Design the blade of a two-bladed propeller, 762 mm in diameter, that turns anticlockwise seen from above. It hinges on a vertical pivot 34 mm from the shaft. There it holds a brass bush with a 10 mm body and two 18 mm flanges, 6 mm apart, which it must grip without play. Each blade lifts 31 N at 2,700 rpm in hover and 74 N at 4,100 rpm. It folds 90° either way and must then stop against a hub face 15.3 mm from the pivot, 28 mm wide. Blades get wet and are replaced by dealers, so they must be cheap and alike. The yearly number is 18,000.

Cheap and alike, at this number, means injection moulding. I choose nylon with 30 % glass and mould the root round the bush, so there is no fit to work loose.

The blade weighs about 85 g, centred some 178 mm from the shaft, so it pulls with 0.085 × 0.178 × 429² = 2.8 kN at 4,100 rpm. The solid root is 30 mm wide and 6 mm thick. Beside the 10 mm eye that leaves 120 mm², or 23 MPa, and the slightly smaller section just outside the root sees about 25 MPa from the pull. Lift bends that section too: 74 N, centred some 207 mm further out, makes 15 N m, which alone would be 200 MPa on its 75 mm³. But the blade rises toward the tip and is arched, so the pull acts about 4 mm above the root and takes back 2.7 kN × 4 mm = 11 N m. When the blade has bent up by another 1.5 mm or so, the pull takes nearly all the rest. I reckon with 1 N m left, or 13 MPa, so the section sees just under 40 MPa, where moist nylon of this grade bears about 100 MPa. The root's straight sides meet the hub's face just past 90° and stop the fold.

The chord grows to 62 mm at 105 mm from the pivot and tapers to 9 mm at the tip. Pitch falls from 18° to 6°, because the tip moves faster. Thickness goes from about 6 to 1.6 mm and is laid off in the direction the mould opens. The trailing edge is 0.9 mm, so that the nylon fills it.

CAD program (build123d, mm):

```python
"""Blade CCW. Aerofoil and solid root, moulded round a brass bush."""

import math
from build123d import *

PROP_R = 381
BLADE_PIVOT_X = 34
ROOT_R = 15
ROOT_T = 6
ROOT_L = 18
ROOT_DRAFT = 1
EYE_D = 10
GATE_FLAT = 0.3
BLADE_ROWS = [(12, 13, -13, 5.6, 0, 0), (20, 13.5, -13.5, 5.6, 1, 0), (32, 15, -18, 5.8, 7, 0), (50, 18, -25, 6, 15, 0), (75, 23, -36, 6, 18, 1), (105, 24, -38, 5.6, 15, 1),
              (160, 24, -37, 4.9, 11, 2), (220, 22, -34, 4.1, 9, 3), (280, 18, -28, 3.1, 7, 4), (320, 14, -21, 2.4, 6, 5), (338, 9, -14, 2, 6, 5.5), (PROP_R - BLADE_PIVOT_X, 3, -6, 1.6, 6, 6)]
TRAILING_EDGE, CAMBER = 0.9, 0.05
DOWN = (Align.CENTER, Align.CENTER, Align.MAX)
Z = Vector(0, 0, 1)


def holes(points, d, top, depth):
    with Locations(*[(x, y, top) for x, y in points]):
        Cylinder(d / 2, depth, align=DOWN, mode=Mode.SUBTRACT)


def patch(us, vs, mode=Mode.ADD):
    with Locations((min(us), min(vs))):
        Rectangle(abs(us[1] - us[0]), abs(vs[1] - vs[0]), align=Align.MIN, mode=mode)


def both(size):
    return (-size / 2, size / 2)


def mean_line(u, x, lead, trail, pitch, rise):
    """A point of the arched line through a section; the arch fades out toward the flat root."""
    y = lead + (trail - lead) * u
    return Vector(x, y, rise + y * math.tan(math.radians(pitch)) + 4 * CAMBER * min(pitch / 6, 1) * (lead - trail) * u * (1 - u))


def aerofoil(x, lead, trail, thick, pitch, rise):
    """A cambered section; its thickness is laid off along Z, the way it leaves the mould."""
    points = []
    for k in range(-8, 9):
        u = 1 - math.cos(k * math.pi / 16)  # 0 at the leading edge, 1 at the trailing edge
        swell = 2.6 * math.sqrt(u) * (1 - u) * (thick - TRAILING_EDGE / 2)
        points.append(mean_line(u, x, lead, trail, pitch, rise) + Z * math.copysign((swell + TRAILING_EDGE * math.sqrt(u)) / 2, k))
    return Face(Wire([Edge.make_spline(points, parameters=list(range(17))), Edge.make_line(points[-1], points[0])]))


with BuildPart() as blade:
    loft([aerofoil(*row) for row in BLADE_ROWS])
    with BuildSketch() as root:
        Circle(ROOT_R)
        patch((0, ROOT_L), both(2 * ROOT_R))
        fillet(root.vertices().group_by(Axis.X)[-1], 2)
        patch((-ROOT_R, GATE_FLAT - ROOT_R), both(ROOT_R), Mode.SUBTRACT)
    extrude(amount=ROOT_T / 2, both=True, taper=ROOT_DRAFT)
    holes([(0, 0)], EYE_D, ROOT_T / 2, ROOT_T)

result = blade.part
```
